An unpowered wheel pair of a heavy cart runs on one fixed 70 mm axle, and two end plates join that axle to the cradle between the wheels. Seen from the axle's centre, the cradle's two 20 mm side plates end against the piece's inner face, with their outer faces 142 mm to either side and their lower edges 85 mm down; the turning wheel hub begins 26 mm outboard of that inner face, and the ground is 150 mm below. An 8 mm keeper on the inner face bites 6 mm into the axle's underside and is held by two M10 bolts, 80 mm apart and 45 mm below the centre. Each wheel loads its end with up to 35 kN including shocks; the shop needs forty a year.

The hub leaves 26 mm, so the plate is 20 mm thick and keeps 6 mm clear. The axle then bears on its seat with 35,000 / (70 x 20) = 25 N/mm².

It is a rectangle of 304 x 200 mm, laser-cut from S355. The width stands 10 mm past each cradle side and the lower edge 15 mm past theirs, which gives room for fillet welds outside the joint. It still clears the ground by 50 mm.

As a beam between the side plates, 264 mm apart at their middles, it sees 35 kN x 264 / 4 = 2.3 kNm. Even across the bore that is only about 18 N/mm².

Both plates carry one axle, so their 70 mm seats are bored in line after welding. Two 9 mm holes hold the plate in the jig. The M10 threads go through the full 20 mm, which suits 25 mm bolts through an 8 mm keeper.

CAD program (build123d, mm):

```python
"""Carrier cheek."""

from build123d import *

KEEPER_BITE = 6
KEEPER_M = 10
KEEPER_U = 40
KEEPER_V = 16
CHEEK_T = 20
CHEEK = (304, 200, 15)
JIG_HOLE = 9
CHEEK_JIG = (102, 0)
AXLE_D = 70


def keeper_holes(d, at=(0, 0), side=1):
    return [(at[0] + u, at[1] + side * (d / 2 - KEEPER_BITE + KEEPER_V)) for u in (-KEEPER_U, KEEPER_U)]


def jig_holes(at):
    return [(s * at[0], at[1]) for s in (-1, 1)]


bore = AXLE_D
m = KEEPER_M
taps = keeper_holes(AXLE_D, side=-1)

with BuildPart() as cheek:
    with BuildSketch():
        RectangleRounded(*CHEEK)
    extrude(amount=CHEEK_T)
    Hole(bore / 2)
    with Locations(*taps):
        Hole(m / 2)
    with Locations(*jig_holes(CHEEK_JIG)):
        Hole(JIG_HOLE / 2)

result = cheek.part
```
